The ground rollers of a seeder run on 25 mm hollow axles in sealed ball bearings, and slide sideways unless something holds them. At three of the four bearings the holder is this piece; the fourth has a sprocket. It sits on the axle outside the bearing, where at least 23 mm of axle stands free. The bearing's inner ring is 33.6 mm across at its face, and the piece may touch nothing else there. Side load reaches 350 N when the seeder slews on the soil. Fitters must be able to release it with a hand tool, in the field, with dirt about. That makes 90 a year.

A ring with one set screw holds 350 N and comes off with a hexagon key. It is turned from S235 bar and zinc plated.

The end toward the bearing is a nose 32 mm across and 2 mm long. That is smaller than the inner ring's 33.6 mm, so the collar turns with the ring and stays clear of the seal and the outer ring. Behind the nose the body grows to 42 mm. This gives the M8 set screw about 8.5 mm of thread, a full diameter, where a 32 mm body would leave only 3.5.

The bore is 25.03 mm, so the collar slides on by hand and the screw does the holding. At 18 mm long it fits the 23 mm of free axle, and the screw sits near its middle.

The part in CadQuery (millimetres):

```python
"""Axle collar."""

import cadquery as cq

ROLLER_AXLE_D = 25

bore_r = (ROLLER_AXLE_D + 0.03) / 2

part = (
    cq.Workplane("XZ")
    .polyline([(bore_r, 0), (16, 0), (16, 2), (21, 2), (21, 17), (20, 18), (bore_r, 18)])
    .close()
    .revolve(360, (0, 0, 0), (0, 1, 0))
)
drill = cq.Workplane("YZ", origin=(21, 0, 10)).circle(8 / 2).extrude(-12)

result = part.cut(drill)
```
